Near its hinge edge, a casement sash is pulled along by a short member between the operator's jointed arm and a bracket on the sash. Datum: the arm's pin, and the arm's face that this member lies against.
- Arm's pin: 5.8 mm shoulder, 2.75 mm long, with a 9.5 mm head.
- Bracket: a 5.8 mm post, 96 mm from the pin. It points away from the sill, and its seat is about 2.5 mm farther from the sill than the datum face.
- The fitter drops this end over the post by feel.
- The sash passes 8.7 mm from the datum face.
- Load: up to 780 N, pull or push.
- Rain and coastal air. 200,000 a year.

This is a two-hole strap, so it comes off a progressive die in 2.5 mm strip, 11 mm wide, and is then phosphated and painted. The thickness leaves 0.25 mm of play on the pin's shoulder.

The post's seat lies 2.5 mm higher, so the strap has a step of that height. It starts 16.5 mm from the pin, clear of the pin's head. The far end still stays about 3.6 mm below the sash.

Both holes are 6 mm. The one for the post has a shallow 7 mm countersink on the sill side, to help the fitter find it. One thickness of metal is left beyond that hole.

Beside the holes, 780 N gives 62 MPa. At the step, if one end took the whole offset, bending would add 780 × 2.5/11.5 = 170 MPa to 28 MPa of direct stress. S355 carries that without hardening.

CAD program (FreeCAD, mm):

```python
"""Link, drawn with z toward the sill, so its step goes down; the pin's axis is at x = y = 0, and the arm's face lies against z = LINK_T."""

from math import radians, tan
import FreeCAD as App
import Part
from FreeCAD import Vector

LINK_T = 2.5
BEND_R = 4.5
LINK_L = 96.0
LINK_W = 11.0
LINK_HOLE = 6.0
LINK_SINK = 7.0
LINK_END = 5.5  # leaves one thickness of metal beyond the hole
LINK_STEP = (16.5, 2.5, 22)


def stepped(thickness, start, drop, angle):
    """A wide strip along x with a step in it."""
    run, shift, inner, outer = drop / tan(radians(angle)), thickness * tan(radians(angle / 2)), BEND_R, BEND_R + thickness
    points = [(-30, 0), (start, 0), (start + run, -drop), (300, -drop), (300, thickness - drop),
              (start + run + shift, thickness - drop), (start + shift, thickness), (-30, thickness), (-30, 0)]
    profile = Part.makePolygon([Vector(x, -60, z) for x, z in points])
    strip = Part.Face(profile).extrude(Vector(0, 120, 0))
    for x, z, r in [(start, 0, inner), (start + run, -drop, outer),
                    (start + run + shift, thickness - drop, inner), (start + shift, thickness, outer)]:
        corner = min(strip.Edges, key=lambda edge: edge.CenterOfMass.distanceToPoint(Vector(x, 0, z)))
        strip = strip.makeFillet(r, [corner])
    return strip


half, end = LINK_W / 2, LINK_L + LINK_END

outline = Part.Wire([
    Part.LineSegment(Vector(0, half, -10), Vector(end - 1.7, half, -10)).toShape(),
    Part.Arc(Vector(end - 1.7, half, -10), Vector(end, 0, -10), Vector(end - 1.7, -half, -10)).toShape(),
    Part.LineSegment(Vector(end - 1.7, -half, -10), Vector(0, -half, -10)).toShape(),
    Part.Arc(Vector(0, -half, -10), Vector(-half, 0, -10), Vector(0, half, -10)).toShape(),
])
link = Part.Face(outline).extrude(Vector(0, 0, 20))
corners = [edge for edge in link.Edges if abs(edge.CenterOfMass.x - (end - 1.7)) < 1e-4]
link = link.makeFillet(2.5, corners)
link = link.cut(Part.makeCylinder(LINK_HOLE / 2, 20, Vector(0, 0, -10)))
link = link.common(stepped(LINK_T, *LINK_STEP))

# Lead-in for the post of the sash's bracket
sink = LINK_SINK / 2
link = link.cut(Part.makeCylinder(LINK_HOLE / 2, 20, Vector(LINK_L, 0, -10)))
link = link.cut(Part.makeCone(0, sink, sink, Vector(LINK_L, 0, LINK_T - LINK_STEP[1] - sink)))

result = link
Part.show(result)
```
